For transport, a 1,245 kg robot is lifted by a fork truck through four brackets bolted to its base. This part is the bracket's footing.

It lies on a milled pad, 130 × 78 mm. From the pad's centre, two M16 threads lie 42 mm to either side along the long direction. An anchor boss begins about 73 mm from the centre in that direction. The bracket's arm is an upright steel plate, 20 mm thick, welded on top. It stands midway between the screws, at right angles to their line, and runs outward from 25 mm inside the centre.

The fork lifts the arm 272 mm outward of the centre. If the robot rocks on two brackets, each takes 6.1 kN. The brackets come off after installation. Make 1,600 a year.

The lift tries to tip the footing about its inner edge, so depth in the arm's direction matters. Using the pad's full 78 mm puts that edge 39 mm from the screws. They then share 6.1 × (272 + 39) / 39 = 49 kN, or 24 kN each, which is modest for an M16.

Between screw and arm the plate bends over 32 mm. At 20 mm thick that is 24,300 × 32 / 5,200 = 150 MPa, well inside S355, which also welds readily to the arm.

The outline follows the pad, 130 × 78 mm with 10 mm corners, and clears the anchor boss. Two 17.5 mm holes at ±42 mm take the screws, whose heads stay 20 mm clear of the arm for the weld and the key. It is a flat plate with plain holes, so laser cutting makes it complete, and tumbling takes off the sharp edges.

The model, in OpenSCAD:

```openscad
// Pocket foot.

$fn = 96;

clear_m16 = 17.5;
pocket_pad = [130, 78];
pocket_screws = [[42, 0], [-42, 0]];
pocket_plate = 20;
corner_r = 10;
eps = 0.01;

module rounded_rectangle(size, r) {
    offset(r) square([size.x - 2 * r, size.y - 2 * r], center = true);
}

difference() {
    linear_extrude(pocket_plate)
        rounded_rectangle([pocket_pad.y, pocket_pad.x], corner_r);
    for (p = pocket_screws)
        translate([p.y, p.x, -eps])
            cylinder(d = clear_m16, h = pocket_plate + 2 * eps);
}
```
